A servo needs a coloured name plate on top of its black plastic cover, where it is rubbed by fingers and meets grease and splashes at −30 to 60 °C. The flat it sits on is 13.6 mm wide and ends in a half-round 26.7 mm from the output axis; at the other end a round boss of 15.2 mm stands on that axis. The cover will be moulded with a shallow recess to suit the plate. It carries no load, and 50,000 are used each year.

With no load to carry, the plate can be as thin as film: 0.1 mm self-adhesive PET, which stands grease and water. A steel-rule die cuts the outline in one stroke, so curves cost nothing extra.

The label is 12.4 mm wide, which leaves 0.6 mm of the flat on each side for the rim of the recess. Its far end is a half-round 25.8 mm from the output axis, 0.9 mm inside the end of the flat.

The near end is a hollow arc of 10.7 mm radius about the output axis, so it runs parallel to the boss. That arc meets the straight sides in two sharp points, where film starts to peel. They are rounded to 0.6 mm.

The part in OpenSCAD (millimetres):

```openscad
// Label. X = 0 is the middle of the cover; the output axis is at X = -10.2.

$fn = 192;

OUTPUT_X = -10.2;
LABEL_W = 12.4;
LABEL_END_X = 15.6;
LABEL_BITE_R = 10.7;
LABEL_CORNER_R = 0.6;
LABEL_T = 0.1;

// An oblong from the output axis to end_x.
module pad_outline(width, end_x) {
    hull()
        for (x = [OUTPUT_X, end_x - width / 2])
            translate([x, 0])
                circle(d = width);
}

module label_outline() {
    offset(r = LABEL_CORNER_R)
        offset(delta = -LABEL_CORNER_R)
            difference() {
                pad_outline(LABEL_W, LABEL_END_X);
                translate([OUTPUT_X, 0])
                    circle(r = LABEL_BITE_R);
            }
}

linear_extrude(height = LABEL_T)
    label_outline();
```
